- Place: the hollow centre of a robot joint. A steel tube, 8 mm in the bore and 9.6 mm outside at its end, turns with the joint's output and ends 0.5 mm below a fixed circuit board.
- The board is 1.6 mm thick with a 10 mm hole on the tube's axis. Datum: its underside.
- Job: hold the tube's free end central to the board, and lead six loose wires of 1.2 mm from the board's top into the tube. Together they form a bundle 3.7 mm thick.
- Motion: up to one turn a second, one turn each way at most. Side load is only the tube's own wobble.
- The wires twist and slide a little at the mouth and must not be cut.
- No grease may be needed. It must not conduct.
- 100 a year.

At 100 a year a mould isn't worth having, and the piece is small, plain and lightly loaded. Sintered PA12 insulates and slides on steel without grease.

It is a stepped bush. A 7.6 mm spigot reaches 6.5 mm below the board, so 6 mm of it stand inside the tube. The 0.2 mm gap all round keeps the tube central without gripping it, and allows for a printed surface. A 9.8 mm neck fills the board's hole, and a 12.5 mm flange, 1.2 mm thick, rests on top, where it is glued.

The bore is 5.4 mm. That leaves the 3.7 mm bundle loose enough to twist, and the spigot a wall of 1.1 mm. Towards the top it opens in two cones to 8.4 mm, so the wires bend over a flared mouth instead of a square edge. The twisting wires rub on the bore's lower end too, inside the tube, and a square edge there could cut them. That edge is therefore rounded to a 0.5 mm radius; the end is 0.8 mm wide, so 0.3 mm of it stays flat.

CAD program (FreeCAD, mm):

```python
"""Tube guide."""

import FreeCAD as App
import Part
from FreeCAD import Vector

WIRE_TUBE_D = 10
WIRE_TUBE_WALL = 1
WIRE_TUBE_BORE = WIRE_TUBE_D - 2 * WIRE_TUBE_WALL
BOARD_T = 1.6
BOARD_HOLE_D = 10


def half_section(points):
    """Face of a turned piece's half section from (radius, z) points."""
    corners = [Vector(r, 0, z) for r, z in points]
    return Part.Face(Part.makePolygon(corners + corners[:1]))


def turned(points):
    return half_section(points).revolve(Vector(0, 0, 0), Vector(0, 0, 1), 360)


def make_tube_guide():  # centres the far end of the wire tube, and rounds the cable's way into it
    spigot, neck, top = WIRE_TUBE_BORE / 2 - 0.2, BOARD_HOLE_D / 2 - 0.1, BOARD_T + 1.2
    guide = turned([(2.7, -6.5), (spigot - 0.3, -6.5), (spigot, -5.5), (spigot, 0), (neck, 0), (neck, BOARD_T), (6.25, BOARD_T), (6.25, top), (4.2, top), (3.1, top - 1.1), (2.7, 0)])
    bore_edge = [
        e for e in guide.Edges
        if isinstance(e.Curve, Part.Circle)
        and abs(e.Curve.Center.z + 6.5) < 1e-4
        and abs(e.Curve.Radius - 2.7) < 1e-4
    ]
    return guide.makeFillet(0.5, bore_edge)  # the wires rub on the bore's lower edge too


result = make_tube_guide()
Part.show(result)
```
